A white housing on the front of a robot's screen column, for a camera that watches the floor ahead and for a speaker's sound. 150 a year, indoors, in full view of customers.

Datum: a point on the column's flat front, on its centre line.
- Fixing: M3 screws from inside the column, 67 mm to either side, 26 mm below and 36 mm above the datum.
- Camera: it hangs behind a black shade with a 114 x 57 mm flange, 1.5 mm thick, bonded in flush. The flange's centre is 44 mm out and 21 mm up, and faces 15° downward. Shade and camera reach 34 mm behind it and give off 2 W. The flange's corners have a radius of 7 mm, and behind it the shade measures 108 x 51 mm at most. The camera's lead comes through a window in the column, 44 mm wide and 40 mm high, whose centre is 34 mm to the right, seen from the front, and 20 mm above the datum.
- Speaker: behind a 64 x 16 mm slot in the column, 31 mm below the datum.
- Keep within 170 x 120 mm on the column, and 60 mm off it.

A tilted front, an undercut recess and bosses inside would need a mould with slides. For 150 a year I print the housing in nylon powder, then fill and paint it white.

The body blends from a 156 x 110 mm base on the column to a 132 x 72 mm front, whose centre stands 44 mm out and which looks 15° down. The front wall is 4 mm thick. The others vary, since body and hollow taper differently: the top thins to 2.8 mm at its front, and the sloping underside to 2.6 mm at the column, which is still ample for printed nylon. The back is open, so the camera's lead and the speaker's sound pass straight through from the column.

In the front a recess 1.5 mm deep, 0.3 mm larger all round than the shade's flange, lets it lie flush. The opening behind it is smaller and leaves a 3 mm ledge for the adhesive.

Printed nylon holds small threads badly. Four bosses therefore take brass M3 inserts, and no screw shows in front.

Sound leaves through a slit 77 x 5 mm, level with the speaker. A narrow vent in each side lets the camera's heat out.

The model, in FreeCAD:

```python
"""Pod."""

import math

import FreeCAD as App
import Part
from FreeCAD import Vector

POD_BASE = (156, 110)
POD_FRONT = (132, 72)
POD_OUT = 44
POD_UP = 21
POD_TILT = 15
FUNNEL = (114, 57)
POD_SLIT, POD_SLIT_Z = (77, 5), -31
POD_SCREWS = [(x, z) for x in (-67, 67) for z in (-26, 36)]
POD_FACE = App.Placement(Vector(0, -POD_OUT, POD_UP), App.Rotation(Vector(1, 0, 0), 90 + POD_TILT))


def rounded_rectangle(width, height, radius, place):
    """A wire centred on the xy plane of a place."""
    x, y, r = width / 2, height / 2, radius
    k = r * (1 - math.sqrt(0.5))
    curves = [
        Part.LineSegment(Vector(r - x, -y, 0), Vector(x - r, -y, 0)),
        Part.Arc(Vector(x - r, -y, 0), Vector(x - k, k - y, 0), Vector(x, r - y, 0)),
        Part.LineSegment(Vector(x, r - y, 0), Vector(x, y - r, 0)),
        Part.Arc(Vector(x, y - r, 0), Vector(x - k, y - k, 0), Vector(x - r, y, 0)),
        Part.LineSegment(Vector(x - r, y, 0), Vector(r - x, y, 0)),
        Part.Arc(Vector(r - x, y, 0), Vector(k - x, y - k, 0), Vector(-x, y - r, 0)),
        Part.LineSegment(Vector(-x, y - r, 0), Vector(-x, r - y, 0)),
        Part.Arc(Vector(-x, r - y, 0), Vector(k - x, k - y, 0), Vector(r - x, -y, 0)),
    ]
    wire = Part.Wire([c.toShape() for c in curves])
    return wire.transformed(place.toMatrix())


def slot(length, width, depth, place):
    """A solid slot, long in x, that rises along the z of a place."""
    r = width / 2
    x = length / 2 - r
    curves = [
        Part.LineSegment(Vector(-x, -r, 0), Vector(x, -r, 0)),
        Part.Arc(Vector(x, -r, 0), Vector(x + r, 0, 0), Vector(x, r, 0)),
        Part.LineSegment(Vector(x, r, 0), Vector(-x, r, 0)),
        Part.Arc(Vector(-x, r, 0), Vector(-x - r, 0, 0), Vector(-x, -r, 0)),
    ]
    wire = Part.Wire([c.toShape() for c in curves])
    return Part.Face(wire).extrude(Vector(0, 0, depth)).transformed(place.toMatrix())


def pod_body(inset):
    base = rounded_rectangle(
        POD_BASE[0] - 2 * inset, POD_BASE[1] - 2 * inset, 14 - inset,
        App.Placement(Vector(0, 0, 0), App.Rotation(Vector(1, 0, 0), 90)),
    )
    front = rounded_rectangle(
        POD_FRONT[0] - 2 * inset, POD_FRONT[1] - 2 * inset, 12 - inset,
        POD_FACE * App.Placement(Vector(0, 0, -inset), App.Rotation()),
    )
    body = Part.makeLoft([base, front], True)
    if not inset:
        face = min(body.Faces, key=lambda f: f.CenterOfMass.y)
        body = body.makeFillet(4, face.Edges)
    return body


INSERT_D = 4
FUNNEL_RIM = 3
FUNNEL_RIM_T = 1.5


def make_pod():
    pod = pod_body(0).cut(pod_body(4))

    # bosses for brass inserts
    limit = pod_body(1)
    bosses = [
        Part.makeBox(16, 9, 11, Vector(x - 8, -9, z - 5.5)).common(limit)
        for x, z in POD_SCREWS
    ]
    pod = pod.fuse(bosses).removeSplitter()

    cuts = [
        Part.makeCylinder(INSERT_D / 2, 13, Vector(x, 6.5, z), Vector(0, -1, 0))
        for x, z in POD_SCREWS
    ]
    for grow, depth in ((0.3, FUNNEL_RIM_T), (0.3 - FUNNEL_RIM, 6)):
        wire = rounded_rectangle(FUNNEL[0] + 2 * grow, FUNNEL[1] + 2 * grow, 7 + grow, POD_FACE)
        inward = POD_FACE.Rotation.multVec(Vector(0, 0, -depth))
        cuts.append(Part.Face(wire).extrude(inward))

    # the speaker's slit
    place = App.Placement(Vector(0, -2, POD_SLIT_Z), App.Rotation(Vector(1, 0, 0), 90))
    cuts.append(slot(*POD_SLIT, POD_OUT, place))

    # a vent in each side
    place = App.Placement(Vector(-POD_BASE[0], -17, 22), App.Rotation(Vector(0, 1, 0), 90))
    cuts.append(slot(38, 2.5, 2 * POD_BASE[0], place))

    for tool in cuts:
        pod = pod.cut(tool)
    return pod.removeSplitter()


result = make_pod()
Part.show(result)
```
